- Turns the drive through a right angle inside a robot's tilting wrist, to rotate the tool flange.
- Datum: the point where both axes cross; distances run along this part's axis.
- It meshes with a 40-tooth bevel wheel, module 2, at a ratio of 40:24.
- Two ball bearings, 20 × 42 × 12, at 46–58 and 68–80.
- A driving ring, bore 16, sits at 80.5–92. It has two opposite keyways, 5 mm wide, and is held endwise from the shaft's end.
- A housing boss, 30 mm across on the same axis, reaches out to 33.2.
- The mesh must be adjustable at assembly.
- Peak torque 48 N m at 153 rpm, rated torque 26 N m; oil bath.
- 2,000 a year.

The ratio gives 24 teeth, and a 48 mm pitch diameter at the heel. At 48 N m the tooth force is 2.14 kN at mid-face. On teeth about 6.2 mm long that makes some 525 MPa of bending, which calls for a case-hardened gear steel: 16MnCr5.

Gear and shaft are one turned piece, so no joint lies under the teeth. The teeth are cut on a bevel gear generator, and the journals ground after hardening.

Close to the crossing point the housing's boss stands in the way. So the small end stops at 33.8, 0.6 mm clear of it. Teeth that reached in over the boss, to 31.4, would be about 9 mm long and bend at only some 385 MPa. But they need a recess of 32 mm, 2.4 mm deep, which leaves only 0.7 mm of metal under the tooth roots at the small end, and 2 mm at its floor. That lip is too thin to back teeth 3.5 mm deep, and its edge would harden right through and crack. The shorter teeth bend at some 525 MPa at peak torque, still below the 800 MPa or so at which the core of 16MnCr5 breaks. But load that reverses tires case-hardened teeth from some 350 MPa on. The rated 26 N m, at some 285 MPa, stays below that. The peak does not, so the peaks in the robot's life must be counted, and the shorter teeth proved for that number, before the part is released.

Behind the teeth a 26 mm collar ends at 45.5, half a millimetre short of the bearing. A shim fills that gap and sets the mesh.

The 16 mm end has two key seats, since 48 N m puts 6 kN on that radius. An M5 thread in the end holds the ring.

CAD program (CadQuery, mm):

```python
"""Bevel pinion."""

import math
import cadquery as cq

LEAD = 0.5  # lead-in chamfer
SLIP = 0.03  # on the shaft's diameter: play
K5 = 0.01  # interference of a bearing's seat on the shaft
SHIM = 0.5  # chosen at assembly, in steps of 0.02
BEVEL_BACKLASH = 0.008  # off each hardened tooth, in modules; the bevels are set by shims after hardening
DRILL_POINT = 140
PITCH = 0.8  # M5, ISO 261 coarse
TAP_DRILL = 4.2
KEY = (5, 2)  # DIN 6885, shaft: width, height above the shaft


def polar(r, angle):
    return r * math.cos(math.radians(angle)), r * math.sin(math.radians(angle))


BEVEL_MODULE, BEVEL_PINION, BEVEL_WHEEL = 2, 24, 40
J6_RING_HUB = 92


def half_tooth(module, teeth, r, backlash):
    """Half the angle, in degrees, of a 20 degree involute tooth at the radius r."""
    pressure, pitch_r = math.radians(20), module * teeth / 2
    there = math.acos(min(pitch_r * math.cos(pressure) / r, 1))
    thickness = module * (math.pi / 2 - backlash)
    return math.degrees(thickness / 2 / pitch_r + math.tan(pressure) - pressure - math.tan(there) + there)


BEVEL_CONE = BEVEL_MODULE * math.hypot(BEVEL_PINION, BEVEL_WHEEL) / 2  # from the apex, which is the wrist centre, to the heel


def on_cone(teeth, height, share=1):
    """(radius, z) of a point so high above a bevel gear's pitch cone at the heel, moved along its ray to a share of the distance."""
    s = BEVEL_MODULE * teeth / 2 / BEVEL_CONE
    c = math.sqrt(1 - s * s)
    return share * (BEVEL_CONE * s + height * c), share * (BEVEL_CONE * c - height * s)


def bevel_gap(teeth, share):
    """The corners of the tooth gap that lies on the x axis (Tredgold's involute), from one tip round to the other."""
    back = on_cone(teeth, 0)[0] * BEVEL_CONE / on_cone(teeth, 0)[1]
    virtual = 2 * back / BEVEL_MODULE
    flank = []
    for height in (1.2, 0.75, 0.35, 0, -0.3, -0.6, -0.85, -1.2):
        r = back + height * BEVEL_MODULE
        along, across = polar(r, 180 / virtual - half_tooth(BEVEL_MODULE, virtual, r, BEVEL_BACKLASH))
        flank.append((*on_cone(teeth, along - back, share), across * share))
    return [(x, y, z) for x, z, y in flank] + [(x, -y, z) for x, z, y in reversed(flank)]


teeth = BEVEL_PINION
start, end = 33.8, J6_RING_HUB - 0.5  # the small end clears the housing's boss by 0.6
heel = on_cone(teeth, BEVEL_MODULE)
head_r, collar_r = 51.4 / 2, 26 / 2
bearing_r, hub_r = (20 + K5) / 2, (16 - SLIP) / 2

# The blank's outside from the toe: face cone, then the turned steps
outside = [
    (heel[0] * start / heel[1], start),
    (head_r, heel[1]),
    (head_r, 43 - LEAD),
    (head_r - LEAD, 43),
    (collar_r, 43),
    (collar_r, 46 - SHIM - LEAD),
    (collar_r - LEAD, 46 - SHIM),
    (bearing_r, 46 - SHIM),
    (bearing_r, 79.5 - LEAD),
    (bearing_r - LEAD, 79.5),
    (hub_r, 79.5),
    (hub_r, end - LEAD),
    (hub_r - LEAD, end),
]
blank = (
    cq.Workplane("XZ")
    .polyline([(0, start)] + outside + [(0, end)])
    .close()
    .revolve(360, (0, 0), (0, 1))
)

gap = cq.Solid.makeLoft(
    [cq.Wire.makePolygon([cq.Vector(*p) for p in bevel_gap(teeth, share)], close=True) for share in (0.62, 1.1)],
    True,
)
gaps = cq.Workplane("XY").polarArray(0, 0, 360, teeth).eachpoint(lambda loc: gap.moved(loc))

# M5 thread, 12 long, in the small end
thread_r, drill_r, length = 5 / 2, TAP_DRILL / 2, 12
depth = length + 3 * PITCH
point = drill_r / math.tan(math.radians(DRILL_POINT / 2))
tapped = (
    cq.Workplane("XZ", origin=(0, 0, end))
    .polyline([
        (0, -depth - point),
        (drill_r, -depth),
        (drill_r, -length),
        (thread_r, -length),
        (thread_r, 0),
        (0, 0),
    ])
    .close()
    .revolve(360, (0, 0), (0, 1))
)

# The grooves of two round-ended keys, on the shaft's +x and -x sides
width, height = KEY
key_seat = (
    cq.Workplane("YZ", origin=(16 / 2 + height - width, 0, (78 + 94.5) / 2))
    .rect(width, 94.5 - 78)
    .extrude(width)
    .edges("|X")
    .fillet(width / 2 - 0.01)
)

result = blank.cut(gaps).cut(tapped).cut(key_seat).cut(key_seat.mirror("YZ"))
```
